- Job: stands one column of an overhead robot beam on a concrete floor and passes its loads into the anchors.
- Datum: column axis at floor level, x along the beam.
- Column: hollow section 400 (x) × 600 (y), 10 mm wall, welded on top. Two 10 mm gussets stand on each face and reach 190 mm out.
- Foundation: eight M24 anchors at (±350, ±450), (0, ±450) and (±350, 0).
- Loads: 41 kN down; 13 kN m about x; 14 kN m about y when the carriage brakes.
- The floor is uneven. The column must be set upright before grouting.
- An earth lead with an 8 mm ring lug connects here.
- Indoors; 60 a year.

The foot has to spread the column's load, reach eight anchors and allow levelling.

It is cut from 25 mm S355 plate, 820 × 1,020 mm, which leaves 60 mm from the anchor centres to the edges. The gussets' ends stay 20 mm inside the rim, room for a weld. The larger moment pulls 14 kN m / 0.7 m = 20 kN on a row of three anchors, about 7 kN each.

Four M20 threads at (±360, ±300) take jack screws. Their tips stand on the floor and set the column upright before the grout goes in. An M8 thread at (250, 470) takes the earth lug.

A 320 × 520 window inside the tube removes about 32 kg and still leaves a 30 mm ledge inside the wall. Holes are 26 mm, drilled in a jig, and the cut edges get a 0.5 mm chamfer.

The model, in CadQuery:

```python
"""Column foot."""

import cadquery as cq

EDGE_BREAK = 0.5
COLUMN_W = 400
COLUMN_D = 600
FOOT_L, FOOT_W, FOOT_T = 820, 1020, 25


def both(v):
    return (-v, v)


def grid(xs, ys):
    return [(x, y) for x in xs for y in ys]


ANCHOR_SPOTS = grid(both(350), both(450)) + grid([0], both(450)) + grid(both(350), [0])
FOOT_JACKS = grid(both(360), both(300))
FOOT_EARTH = (250, 470)

column_window = (
    cq.Workplane("XY")
    .box(COLUMN_W - 80, COLUMN_D - 80, FOOT_T, centered=(True, True, False))
    .edges("|Z")
    .fillet(60)
)

result = (
    cq.Workplane("XY")
    .box(FOOT_L, FOOT_W, FOOT_T, centered=(True, True, False))
    .edges("|Z")
    .fillet(20)
    .cut(column_window)
    .faces("<Z or >Z")
    .edges()
    .chamfer(EDGE_BREAK)
    .faces(">Z")
    .workplane(origin=(0, 0, FOOT_T))
    .pushPoints(ANCHOR_SPOTS)
    .hole(26)  # clears M24
    .pushPoints(FOOT_JACKS)
    .hole(20)  # M20
    .pushPoints([FOOT_EARTH])
    .hole(8)  # M8
)
```
